- Carries the left hinge's moment, 1.65 N m about the hinge axis, into a laptop lid's 0.8 mm aluminium cover.
- Datum: x leftward from the lid's centreline, y from the hinge axis into the lid, z from the cover's inside floor.
- Hinge bracket: 1 mm steel, underside at z = 2.1, over x 94.5 to 113 and y 3.8 to 22. It has 3.2 mm holes at (98.5, 11), (109.5, 11) and (107.5, 18.5) for M1.6 x 2.6 screws.
- Cover: flat to x = 153.8, then it sweeps upward, at a radius of 14.2 mm inside. Allow 0.1 mm for adhesive.
- Display: side at x = 153, lower edge at y = 24.25; it may shift 0.5 mm.
- An earthing pad, 4 x 4 mm, stands at (97, 19.5) between cover and bracket.
- A bezel peg, 1.5 mm across, comes down at (149, 17.5) to z = 2.1.
- Room: z up to 3.6, x up to 159. Only between x = 90 and 118 may it come nearer the axis than y = 11, and there to y = 2.
- 200,000 a year.

The sheet can't take this moment at one spot, so the mount spreads it: a 2 mm thick seat under the bracket, a beam 12.3 mm wide along the chin, and a rail 4.5 mm wide that runs up the side to y = 156.5. At this volume such a shape is die cast, in aluminium A380 with 3 degrees of draft, then drilled and tapped.

The moment turns two corners. The one from seat to beam has a 4 mm radius. The one at the rail's root has 3 mm, let 4.5 mm down into the beam to clear the display's corner. The relief's floor slopes, so a depth of 3 mm leaves the radius 0.8 mm too high, and a display shifted 0.5 mm both outward and down fouls it by 0.12 mm. At 4.5 mm the radius ends 0.17 mm below that corner. Outboard of x = 121 the casting rises to its full depth of 3.4 mm.

Three bosses, 3 mm across and 0.9 mm high, enter the bracket's holes and locate it. They also lengthen the screws' threads from 1.6 to 2.5 mm. The seat is notched round the earthing pad, and a 1.9 mm hole takes the bezel's peg.

The part in CadQuery (millimetres):

```python
"""Left mount.

The origin is the lid's middle, on the cover's outside; x runs rightward, y up the lid, z inward.
The brief's point (x, y, z) lies here at (-x, y - 106.5, z + 0.8). The part is drawn at positive x and mirrored last.
"""

from math import cos, radians, sin, tan
import cadquery as cq

WIDTH, LENGTH, CORNER, RIM = 324, 226, 14, 4.5
SHEET = 0.8
SWEEP_R, SWEEP_ANGLE, EDGE_R, WALL_ANGLE = 15, 25, 3.2, 85  # the back's profile
WALL = 1
PLAY = 0.2
LOWER_Y, LOWER_CORNER = -101.2, 12
DECK = 4.3
PEG_D = 1.5
CHIN_PEG = (149, -89)
PANEL, PANEL_Y, PANEL_PLAY = (306, 177.5, 3), 6.5, 0.5
BOND = 0.1
LAND_INSET, LAND = 3, 3  # the land for the bezel's tape
SEAT, STEP_X, HEEL_Y, RAIL_X, RAIL_END = 2, 121, -104, 158, 50
HEEL, SEAT_NOTCH = (93.5, 114), (100.5, -90.5)
HEEL_R = 4  # the hinge's moment passes this corner into the beam; the step stands clear of it
RELIEF, RELIEF_R = (12, 4.5), 3  # length, depth: the radius at the rail's root is let into the beam, clear of the display's corner
BOSS_D, CAST_DRAFT, CORE_DRAFT, CAST_R = 3, 3, 8, 0.8  # the bosses locate the bracket and lengthen the threads
AXIS_Y = -106.5
HINGE_X = 128.5
STEEL = 1
SCREW_D = 1.6
SCREWS = [(-30, 11), (-19, 11), (-21, 18.5)]
FRAME_Z = SHEET + BOND
SEAT_Z = FRAME_Z + SEAT
CHIN = LOWER_Y + LAND_INSET + LAND
PANEL_EDGE = PANEL_Y - PANEL[1] / 2
POCKET = [size + 2 * PANEL_PLAY for size in PANEL[:2]]
BOSSES = [(HINGE_X + x, AXIS_Y + y) for x, y in SCREWS]


def rounded(corners):
    """A closed wire through corners (x, y, radius)."""
    outline = cq.Wire.makePolygon([cq.Vector(x, y, 0) for x, y, _ in corners], close=True)
    for x, y, radius in corners:
        if radius:
            place = cq.Vector(x, y, 0)
            corner = min(outline.Vertices(), key=lambda v: (v.Center() - place).Length)
            outline = outline.fillet2D(radius, [corner])
    return outline


def dish(inset, top=RIM, play=0):
    """The solid form of the cover, inset by so much, and narrower by play on each side."""
    bend, wall = radians(SWEEP_ANGLE), radians(WALL_ANGLE)
    rise = SWEEP_R - (SWEEP_R - EDGE_R) * cos(bend) - EDGE_R * cos(wall)
    edge = (SWEEP_R - EDGE_R) * sin(bend) + EDGE_R * sin(wall) + (RIM - rise) / tan(wall) + play
    x, y, r = WIDTH / 2 - edge, LENGTH / 2 - edge, CORNER - edge
    flat = rounded([(x, -y, r), (x, y, r), (-x, y, r), (-x, -y, r)]).moved(cq.Location((0, 0, inset)))
    body = cq.Workplane(obj=cq.Solid.extrudeLinear(flat, [], cq.Vector(0, 0, top - inset)))

    def wide(angle):
        radius = SWEEP_R - inset
        return x + radius * sin(angle), SWEEP_R - radius * cos(angle)

    def tight(angle):
        radius = EDGE_R - inset
        return (x + (SWEEP_R - EDGE_R) * sin(bend) + radius * sin(angle),
                SWEEP_R - (SWEEP_R - EDGE_R) * cos(bend) - radius * cos(angle))

    side = tight(wall)
    border = (
        cq.Workplane("XZ")
        .moveTo(x, inset)
        .threePointArc(wide(bend / 2), wide(bend))
        .threePointArc(tight((bend + wall) / 2), side)
        .lineTo(side[0] + (top - side[1]) / tan(wall), top)
        .lineTo(x, top)
        .close()
        .sweep(flat, transition="transformed")
    )
    return body.union(border)


def mount_outline():
    low, high, inner = CHIN + PLAY, PANEL_EDGE - PANEL_PLAY, POCKET[0] / 2
    corners = [(HEEL[0], HEEL_Y), (HEEL[1], HEEL_Y), (HEEL[1], low, HEEL_R), (RAIL_X, low, LOWER_CORNER - LAND_INSET - WALL), (RAIL_X, RAIL_END), (inner, RAIL_END),
               (inner, high - RELIEF[1], RELIEF_R), (inner - RELIEF[0], high), (SEAT_NOTCH[0], high), SEAT_NOTCH, (HEEL[0], SEAT_NOTCH[1])]
    return rounded([corner if len(corner) == 3 else (*corner, CAST_R) for corner in corners])


def mount_blank():
    outline = mount_outline()
    foot = outline.offset2D(-DECK * tan(radians(CAST_DRAFT)))[0]
    blank = cq.Solid.makeLoft([foot, outline.moved(cq.Location((0, 0, DECK)))], True)
    return cq.Workplane(obj=blank).intersect(dish(FRAME_Z, play=PLAY))


lean = DECK * tan(radians(CORE_DRAFT))
step = (
    cq.Workplane("XZ")
    .polyline([(0, SEAT_Z), (STEP_X, SEAT_Z), (STEP_X + lean, SEAT_Z + DECK), (0, SEAT_Z + DECK)])
    .close()
    .extrude(LENGTH)
    .edges(cq.selectors.NearestToPointSelector((STEP_X, -LENGTH / 2, SEAT_Z)))
    .fillet(CAST_R)
)
bosses = (
    cq.Workplane("XY", origin=(0, 0, SEAT_Z))
    .pushPoints(BOSSES)
    .circle(BOSS_D / 2)
    .extrude(STEEL - BOND, taper=CAST_DRAFT)
)
deck = cq.Workplane("XY", origin=(0, 0, DECK))

mount = mount_blank().cut(step).union(bosses)
mount = mount.copyWorkplane(deck).pushPoints(BOSSES).hole(SCREW_D, DECK)
mount = mount.copyWorkplane(deck).pushPoints([CHIN_PEG]).hole(PEG_D + 2 * PLAY, DECK)

result = mount.mirror("YZ")
```
